The fork turns on a turntable's yaw neck and carries the pitch frame. Datum: the axes' crossing; x along pitch, z up; mm.

- Neck: face at z -474, spigot 130 x 6, twelve M10 and a 6 dowel on 154.
- Frame: 576 wide, sweeping radius 350 about x.
- Each side: bearing cartridge 130 from x 307 to 347, the two in line within 0.03, six M6 on 150; motor or encoder seat 180 from 347 to 400, six M6 on 206.
- Slip ring: 72, hung on z from a flange of 100 at z -444, four M4 on 90; plugs 33 above, reached from the top.
- Lock: flat at y 122, M4 at x -320 and -346, z ±23; sensor lead from x -332, z -11.
- Hidden cables up to 12, slip ring to both sides.
- Earth: M4 at y -57, z -444, on metal kept free of paint; the motor cables carry 310 V.
- Covers, 3 thick: a lid of 199 at z -383, four M3 on 188; four round ones of 56, each with four M3 on 46.
- Load: 91 kg; 150 N m about z, 50 about x.
- Within 550 of z. Indoors. 20 a year.

Cables must run inside and the weight must turn, so I want a hollow light-alloy box. At 20 a year that means a sand casting in A356, round three cores, with 8 mm general walls.

The arms stand 614 mm apart inside, 19 mm clear of the frame each side. The yoke's top is at z -361, 11 mm under the frame's sweep, which leaves it 113 mm deep. It swells to 240 mm front to back over the neck.

Each head is 248 mm square with cut corners, enough for the 206 mm screw circle. The bores are fine-bored in line, because the pitch axis depends on them.

A well, 176 mm wide with a 30 mm floor, takes the slip ring's flange and plugs. Windows lead from it into the arms, and two 24 mm holes open in each head. The core prints leave four holes at the elbows, seated for covers, through which the cables can be reached.

CAD program (build123d, mm):

```python
"""Fork."""

import math
from functools import cache
from types import SimpleNamespace as Sizes
from typing import NamedTuple
from build123d import *

THREAD_PITCH = {3: 0.5, 4: 0.7, 5: 0.8, 6: 1, 8: 1.25, 10: 1.5, 12: 1.75}
TAP_DRILL = {3: 2.5, 4: 3.3, 5: 4.2, 6: 5, 8: 6.8, 10: 8.5, 12: 10.2}
CLEARANCE = {3: 3.4, 4: 4.5, 5: 5.5, 6: 6.6, 8: 9, 10: 11}
COUNTERBORE = {6: 11, 8: 15}
SUNK_HEAD = {3: (6.72, 2), 4: (8.96, 2.5)}  # ISO 10642: head, key
EDGE = 0.5  # lead-in on turned edges and on the mouths of registers
DRAFT = 1  # degrees, on the castings
STOCK = 3  # on cast faces that are machined
CORE_R = 3  # in the castings' inside corners
SHEET = 3  # covers and panels
LEAN = math.tan(math.radians(DRAFT))
UP, DOWN = (Align.CENTER, Align.CENTER, Align.MIN), (Align.CENTER, Align.CENTER, Align.MAX)


class Holes(NamedTuple):
    """Like holes, drilled from one face. kind: tap (blind), tap through, clear, counterbore, countersink, ream or plain. fine: a fine thread's pitch."""
    kind: str
    size: float
    face: Plane
    spots: list
    depth: float
    head: float = 0
    fine: float = 0


def circle_of(diameter, count, start=0):
    turns = [math.radians(start + 360 * k / count) for k in range(count)]
    return [(diameter / 2 * math.cos(t), diameter / 2 * math.sin(t)) for t in turns]


def at_angles(diameter, angles):
    return [circle_of(diameter, 1, a)[0] for a in angles]


def grid_of(xs, ys):
    return [(x, y) for y in ys for x in xs]


def both(v):
    return (-v, v)


def top(z):
    return Plane.XY.offset(z)


def under(z):
    return Plane((0, 0, z), x_dir=(1, 0, 0), z_dir=(0, 0, -1))


def from_below(spots):
    return [(x, -y) for x, y in spots]


def on(face, z=0, x=0, y=0):
    return Plane(face.from_local_coords((x, y, z)), x_dir=face.x_dir, z_dir=face.z_dir)


AXIS_HEIGHT = 935  # where the three axes cross
SEAM = 0.5  # a round cover's recess is so much wider than the cover
NECK_TOP = 459
NECK_SPIGOT_D = 130
NECK_SPIGOT = 8
SHIM = 2
SHAFT_BORE = 72
YAW = Sizes(
    nut=(110, 2, 145, 132, 21),  # driven by a castellated tube: thread, pitch, outside, face, width
    motor=Sizes(d=280, stack=40, gap_d=212, bore=176, slots=36, poles=42),
    stub_d=100, stub=30, encoder_d=148, encoder_flange_d=180, encoder_hub_d=112, encoder_circle=166, encoder_screw=5, encoder_socket=(130, 290),
    bore=SHAFT_BORE, end_circle=86, end_screw=5, encoder_clamp_d=112,
    ring_l=351, ring_circle=90, head_d=70, head_end=22, plugs=("User", "Signal", "Power"), plug_turn=0, tab_angle=180, post_r=66)
FORK_SCREWS = circle_of(154, 12, 15)
FORK_DOWEL = at_angles(154, [90])


def joint(**given):
    """A trunnion joint. z runs outward along its axis from the face of the frame that it carries."""
    j = Sizes(**given)
    j.spacer = 2
    j.lip = j.gap + 1
    j.pair = j.lip + 7
    j.pair_end = j.pair + 2 * j.bearing[2]
    j.mouth = j.pair_end + 6
    j.step = j.mouth - j.cartridge_flange
    j.cartridge_bore = j.bearing[1] + j.cartridge_ease  # the bore closes as the cartridge is pressed in, and the floating pair must still slide
    j.shoulder = j.pair_end + j.nut[4] + 2
    j.end = j.shoulder + j.stub
    j.seat_top = j.face + j.seat_flange
    j.stack_end = j.stack_at + j.motor.stack
    j.trunnion_screws = circle_of(j.flange_circle, 8, 22.5)
    j.dowel = circle_of(j.flange_circle, j.dowels, 90)
    j.cartridge_screws = circle_of(j.cartridge_circle, 6, 30)
    j.gland_screws = circle_of(j.gland_circle, 6)
    j.seat_screws = circle_of(j.seat_circle, *j.seat_pattern)
    j.clamp_screws = circle_of(j.clamp_circle, 4, 45)
    j.stator_screws = circle_of((j.motor.d + j.jacket_d) / 2, 6, 30)
    return j


PITCH = joint(
    reach=285, gap=22, face=115, bearing=(70, 110, 20), nut=(70, 2, 92, 85, 15),  # 7014
    spigot_d=70, spigot_over=-0.06, dowels=2, spigot=8, flange_d=120, flange=12, flange_circle=100, flange_screw=8, collar_d=80,
    stub_d=60, stub=28, bore=40, end_circle=50, end_screw=5,
    cartridge_d=130, cartridge_ease=0.02, cartridge_flange_d=168, cartridge_flange=14, cartridge_circle=150, cartridge_screw=6,
    gland_d=134, gland_bore=98, gland_circle=122, gland_screw=5,
    seat_d=180, seat_flange_d=232, seat_flange=14, seat_circle=206, seat_screw=6, seat_pattern=(6, 0), jacket_d=189, stator_screw=4, stator_pin=14,
    motor=Sizes(d=165, stack=50, gap_d=122, bore=98, head=8, rim=3, slots=24, poles=28, socket=304), stack_at=98,
    hub_bore=70, clamp_circle=84, clamp_screw=4,
    encoder_d=120, encoder_flange_d=146, encoder_hub_d=72, encoder_circle=134, encoder_screw=4, encoder_socket=(104, 14), encoder_clamp_d=88,
    ring_l=140, ring_circle=80, head_d=70, head_end=34, plugs=("User", "Signal", "Power"), plug_turn=180, tab_angle=124, post_r=50)
DOWEL = (6, 16)
ARM_OUT, ARM_IN, ARM_HALF = PITCH.reach + PITCH.face, PITCH.reach + PITCH.gap, 93
YOKE_FLAT, YOKE_HALF, YOKE_TAPER_END = 130, 120, 300
YOKE_BOTTOM, YOKE_TOP = NECK_TOP + SHIM - AXIS_HEIGHT, -361
ELBOW_OUT, ELBOW_OUT_R, ELBOW_IN, ELBOW_IN_R = -368, 80, -293, 50
HEAD, HEAD_CROWN, HEAD_SHOULDER, HEAD_HIP = 124, 72, 67, -97  # half sizes and the heights where the chamfers begin
FORK_WALL, HUB_D, HEAD_BOSS_D, ARM_ROOM_TOP = 8, 216, 224, -90
WELL_D, WELL_FLOOR, WELL_MOUTH_D, WELL_LEDGE = 176, YOKE_BOTTOM + 30, 200, YOKE_TOP - 22
WELL_HOLE_D, WELL_WINDOW_W, WELL_WINDOW_H = 76, 60, 40
LID_SCREWS = circle_of(188, 4, 45)
FORK_PORT = (340, -317)
HEAD_WAYS, HEAD_WAY_D = grid_of(both(72), [-106]), 24
FORK_EARTH = (0, -57)  # on the well's floor
PORT_D, PORT_HOLE_D, PORT_SCREWS = 56, 34, circle_of(46, 4)  # the round covers over the core holes
LOCK_L = 60
LOCK_W = 60
LOCK_SCREWS, LOCK_SEAT = grid_of((26, 52), both(23)), 2
HANDLE_AT = 38
SENSOR_AT = (HANDLE_AT, -11)
SENSOR_ROOM_D = 10
LEAD_WAY_D = 8
PITCH_LEAD_WAY = (-106, SENSOR_AT[1])
PITCH_LOCK_NOSE = 294
PITCH_ENDS = [Plane((s * PITCH.reach, 0, 0), x_dir=(0, s, 0), z_dir=(s, 0, 0)) for s in (-1, 1)]  # motor, encoder
FORK_PORTS = [Plane((x, s * ARM_HALF, FORK_PORT[1]), x_dir=(1, 0, 0), z_dir=(0, s, 0)) for s in (-1, 1) for x in both(FORK_PORT[0])]
PITCH_LOCK_FACE = Plane((-PITCH_LOCK_NOSE, HEAD - LOCK_SEAT, 0), x_dir=(-1, 0, 0), z_dir=(0, 1, 0))


def rounded(points, radii):
    """A polygon with its corners rounded."""
    with BuildSketch() as sketch:
        Polygon(*points, align=None)
        for point, radius in zip(points, radii):
            if radius:
                fillet(sketch.vertices().sort_by_distance((*point, 0))[0], radius)
    return sketch.sketch


def mirrored(half):
    """The outline whose right half is given from the bottom up."""
    return [*half, *[(-x, y) for x, y in reversed(half) if x]]


def drill(groups):
    """Cuts groups of holes into the part that is being built."""
    cuts = []
    for h in groups:
        with BuildPart() as hole:
            Cylinder((CLEARANCE[h.size] if h.kind in ("clear", "counterbore", "countersink") else h.size) / 2, h.depth, align=DOWN)
            if h.kind == "tap":
                Cylinder(TAP_DRILL[h.size] / 2, h.depth + 3 * THREAD_PITCH[h.size], align=DOWN)
            if h.kind == "counterbore":
                Cylinder(COUNTERBORE[h.size] / 2, h.head, align=DOWN)
            if h.kind == "countersink":
                Cone(0, SUNK_HEAD[h.size][0] / 2, SUNK_HEAD[h.size][0] / 2, align=DOWN)
        cuts += [h.face.location * Pos(*spot) * hole.part for spot in h.spots]
    if cuts:
        add(cuts, mode=Mode.SUBTRACT)


class Bore(NamedTuple):
    """A round recess that is milled into a face; over: how far the cut reaches above that face; lead: chamfer at its mouth;
    ground: finished in line with its fellow, on its floor too if it has no depth."""
    face: Plane
    d: float
    depth: float
    over: float = 0
    lead: float = 0
    ground: bool = False


def bore(recesses):
    cuts = []
    for b in recesses:
        with BuildPart() as recess:
            with Locations(top(b.over)):
                Cylinder(b.d / 2, b.depth + b.over, align=DOWN)
            if b.lead:
                Cone(b.d / 2, b.d / 2 + b.lead, b.lead, align=DOWN)
        cuts.append(b.face.location * recess.part)
    add(cuts, mode=Mode.SUBTRACT)


def port_seats(faces):
    return [Bore(f, PORT_D + SEAM, SHEET, 1) for f in faces]


def port_holes(faces, wall):
    return [Holes("tap through", 3, on(f, -SHEET), PORT_SCREWS, wall - SHEET + 1) for f in faces]


def port_prints(faces, length=30):
    """The core's prints, which leave the holes under the round covers."""
    return [Solid.make_cylinder(PORT_HOLE_D / 2, length + 20, on(f, -20)) for f in faces]


def ridges(core):
    """The sharp outer edges of a core, which would leave sharp inside corners in the casting."""
    sides = {}
    for face in core.faces():
        for edge in face.edges():
            sides.setdefault(edge, []).append(face.normal_at(edge @ 0.5))
    return [edge for edge, (a, *b) in sides.items() if b and a.get_angle(b[0]) > 50 and not core.is_inside(edge @ 0.5 + (a - b[0]).normalized() / 5)]


def lock_seat(face):
    with BuildSketch(face) as sketch:
        with Locations((LOCK_L / 2, 0)):
            RectangleRounded(LOCK_L + 8, LOCK_W + 8, 9)
    return sketch.sketch


def yoke_outside(wall=0):
    """Corners and radii of the fork's outer edge, seen from the front; with a wall, of the room inside."""
    slope = math.atan2(ELBOW_OUT - YOKE_BOTTOM, ARM_OUT - YOKE_FLAT)
    stock, lift = 0 if wall else STOCK + 1, wall / math.cos(slope)
    half = [(YOKE_FLAT - stock / math.tan(slope), YOKE_BOTTOM - stock + lift), (ARM_OUT - wall, ELBOW_OUT + lift - wall * math.tan(slope)),
            (ARM_OUT - wall, ARM_ROOM_TOP if wall else -HEAD + 1)]
    return mirrored(half), [0, ELBOW_OUT_R - wall, 0, 0, ELBOW_OUT_R - wall, 0]


def yoke_inside(wall=0):
    slope = math.atan2(ELBOW_IN - YOKE_TOP, ARM_IN - YOKE_FLAT)
    half = [(YOKE_FLAT + wall * math.tan(slope / 2), YOKE_TOP - wall), (ARM_IN + wall, ELBOW_IN - wall / math.cos(slope) + wall * math.tan(slope)),
            (ARM_IN + wall, 2 * HEAD)]
    return mirrored(half), [0, ELBOW_IN_R + wall, 0, 0, ELBOW_IN_R + wall, 0]


def yoke_plan(wall=0):
    half = [(YOKE_FLAT, YOKE_HALF - wall), (YOKE_TAPER_END, ARM_HALF - wall), (ARM_OUT + 10, ARM_HALF - wall)]
    return mirrored([(x, -y) for x, y in half] + half[::-1])


def head_outline(over=0):
    return mirrored([(ARM_HALF, -HEAD), (HEAD, HEAD_HIP), (HEAD, HEAD_SHOULDER),
                     (HEAD_CROWN - over * (HEAD - HEAD_CROWN) / (HEAD - HEAD_SHOULDER), HEAD + over)])


def cast_head_outline():
    """With stock on the crown, and draft on crown and chin."""
    corners = head_outline(STOCK)
    return [*corners[:4], (0, HEAD + STOCK + HEAD_CROWN * LEAN), *corners[4:], (0, -HEAD - ARM_HALF * LEAN)]


def drafted(sketch, plane, reach, taper=DRAFT):
    """A body that is drawn both ways from the parting."""
    with BuildPart() as body:
        for way in (1, -1):
            extrude(plane * sketch, amount=reach, dir=plane.z_dir * way, taper=taper)
    return body.part


@cache
def fork_body():
    with BuildPart() as body:
        add(drafted(rounded(*yoke_outside()), Plane.XZ, HEAD))
        with BuildSketch():
            Polygon(*yoke_plan(), align=None)
        extrude(amount=AXIS_HEIGHT, both=True, mode=Mode.INTERSECT)
        with BuildSketch(*[on(end, PITCH.gap - 1) for end in PITCH_ENDS]):
            Polygon(*cast_head_outline(), align=None)
        extrude(amount=PITCH.face - PITCH.gap + 1 + STOCK)
        add(drafted(rounded(*yoke_inside()), Plane.XZ, HEAD + 1, -DRAFT), mode=Mode.SUBTRACT)
    return body.part


@cache
def fork_room():
    with BuildPart() as room:
        add(drafted(rounded(*yoke_outside(FORK_WALL)), Plane.XZ, HEAD))
        with BuildSketch():
            Polygon(*yoke_plan(FORK_WALL), align=None)
            Circle(HUB_D / 2, mode=Mode.SUBTRACT)
            Rectangle(HUB_D * 0.7, 2 * HEAD, mode=Mode.SUBTRACT)
        extrude(amount=AXIS_HEIGHT, both=True, mode=Mode.INTERSECT)
        add(drafted(rounded(*yoke_inside(FORK_WALL)), Plane.XZ, HEAD + 1, -DRAFT), mode=Mode.SUBTRACT)
        Cylinder(HEAD_BOSS_D / 2, 3 * ARM_OUT, rotation=(0, 90, 0), mode=Mode.SUBTRACT)
        fillet(ridges(room.part), CORE_R)
        with Locations(top(WELL_FLOOR + STOCK)):
            Cylinder(WELL_D / 2 - STOCK, YOKE_TOP - WELL_FLOOR, align=UP)
        with BuildSketch(Plane.YZ):  # the cables' way from the well into the arms
            with Locations((0, WELL_FLOOR + 7 + WELL_WINDOW_H / 2)):
                RectangleRounded(WELL_WINDOW_W, WELL_WINDOW_H, 10)
        extrude(amount=HUB_D / 2 + 5, both=True)
        with Locations(top(YOKE_BOTTOM - STOCK - 2)):
            Cylinder(WELL_HOLE_D / 2, YOKE_TOP - YOKE_BOTTOM, align=UP)
        add(port_prints(FORK_PORTS))
    return room.part


def housing_bores(j, end):
    return [Bore(on(end, j.face), j.seat_d, j.face - j.step, lead=EDGE), Bore(on(end, j.step), j.cartridge_d, j.step - j.gap + 1, lead=EDGE, ground=True)]


def housing_holes(j, end):
    return [Holes("tap", j.seat_screw, on(end, j.face), j.seat_screws, 2.5 * j.seat_screw),
            Holes("tap", j.cartridge_screw, on(end, j.step), j.cartridge_screws, 2.5 * j.cartridge_screw)]


def lead_way(j, end, lock_face, spot):
    """Two holes that meet: one under a lock's sensor, and one from the face of the motor's housing."""
    under_sensor = end.to_local_coords(lock_face.from_local_coords((*SENSOR_AT, 0)))
    return [Holes("plain", SENSOR_ROOM_D, lock_face, [SENSOR_AT], math.dist(spot, tuple(under_sensor)[:2]) + LEAD_WAY_D / 2),
            Holes("plain", LEAD_WAY_D, on(end, j.face), [spot], j.face - under_sensor.Z)]


FORK_BORES = [*[b for end in PITCH_ENDS for b in housing_bores(PITCH, end)], *port_seats(FORK_PORTS),
              Bore(under(YOKE_BOTTOM), NECK_SPIGOT_D, NECK_SPIGOT - SHIM + 1, lead=EDGE),
              Bore(top(YOKE_TOP), WELL_MOUTH_D, YOKE_TOP - WELL_LEDGE, over=3), Bore(top(WELL_LEDGE), WELL_D, WELL_LEDGE - WELL_FLOOR)]
FORK_HOLES = [*[h for end in PITCH_ENDS for h in housing_holes(PITCH, end)], *port_holes(FORK_PORTS, FORK_WALL),
              Holes("clear", 10, under(YOKE_BOTTOM), FORK_SCREWS, WELL_FLOOR - YOKE_BOTTOM),
              Holes("ream", DOWEL[0], under(YOKE_BOTTOM), from_below(FORK_DOWEL), DOWEL[1] / 2 + 2),
              Holes("tap", 3, top(WELL_LEDGE), LID_SCREWS, 8), Holes("tap", 4, PITCH_LOCK_FACE, LOCK_SCREWS, 9),
              *lead_way(PITCH, PITCH_ENDS[0], PITCH_LOCK_FACE, PITCH_LEAD_WAY)]
FORK_WAYS = [Bore(on(end, PITCH.face, *spot), HEAD_WAY_D, FORK_WALL + 3, lead=EDGE) for end in PITCH_ENDS for spot in HEAD_WAYS]
WELL_HOLES = [Holes("tap", 4, top(WELL_FLOOR), [FORK_EARTH], 9), Holes("tap", 4, top(WELL_FLOOR), circle_of(YAW.ring_circle, 4, 45), 10)]

with BuildPart() as fork:
    add(fork_body())
    add(fork_room(), mode=Mode.SUBTRACT)
    split(bisect_by=top(HEAD), keep=Keep.BOTTOM)
    split(bisect_by=top(YOKE_BOTTOM), keep=Keep.TOP)
    with Locations(*[on(end, PITCH.face) for end in PITCH_ENDS]):
        Box(3 * HEAD, 3 * HEAD, STOCK + 1, align=UP, mode=Mode.SUBTRACT)
    extrude(lock_seat(PITCH_LOCK_FACE), amount=LOCK_SEAT + 1, mode=Mode.SUBTRACT)
    bore(FORK_BORES + FORK_WAYS)
    drill(FORK_HOLES + WELL_HOLES)

result = fork.part
```
